- Top of a welded oil tank, carrying a filler and a return filter that are changed from above.
- All sizes in mm, from the middle of the tank in plan.
- Tank walls: 340 x 210 outside, 4 thick, corner radius 8. The joint must hold oil.
- A baffle stands across the tank at x 0. The filler belongs on the -x side and the filter on the +x side.
- Both have a round flange, 112 across and 10 thick, held by two M6 x 16 screws on a 96 circle. The filter's body below its flange is 70 across, the filler's strainer 52.
- Nobody can reach inside to hold a nut.
- 300 a year.

Nuts are out of reach once the tank is welded, so the lid itself must hold the threads. I make it 6 mm thick: the M6 x 16 screws pass 10 mm of flange and fill all 6 mm of thread.

Both openings are 72 mm. The filter's body needs that. The filler would pass a smaller hole, but its flange covers this one too, and 9 mm of plate remains between each opening and its screws.

I set the two flanges at (-90, 30) and (80, -45). They stand 74 mm apart, each on its own side of the baffle, and both stay inside the edge.

The blank is laser cut from S235 to the walls' outline, for a flush weld all round.

The part in CadQuery (millimetres):

```python
"""Tank lid."""

import math
import cadquery as cq

PANEL_T = 6
TANK_L = 340
TANK_W = 210
TANK_T = 4


def circle_of(diameter, count, start=0):
    return [(diameter / 2 * math.cos(math.radians(start + 360 * k / count)), diameter / 2 * math.sin(math.radians(start + 360 * k / count))) for k in range(count)]


def around(centre, offsets):
    return [(centre[0] + du, centre[1] + dv) for du, dv in offsets]


FILLER_AT = (-90, 30)
FILTER_AT = (80, -45)
LID_PCD = 96
LID_SCREWS = [spot for at in (FILLER_AT, FILTER_AT) for spot in around(at, circle_of(LID_PCD, 2))]

lid = (
    cq.Workplane("XY")
    .rect(TANK_L, TANK_W)
    .extrude(PANEL_T)
    .edges("|Z")
    .fillet(2 * TANK_T)
)
lid = lid.cut(cq.Workplane("XY").pushPoints([FILLER_AT, FILTER_AT]).circle(72 / 2).extrude(PANEL_T))
lid = lid.cut(cq.Workplane("XY").pushPoints(LID_SCREWS).circle(6 / 2).extrude(PANEL_T))

result = lid
```
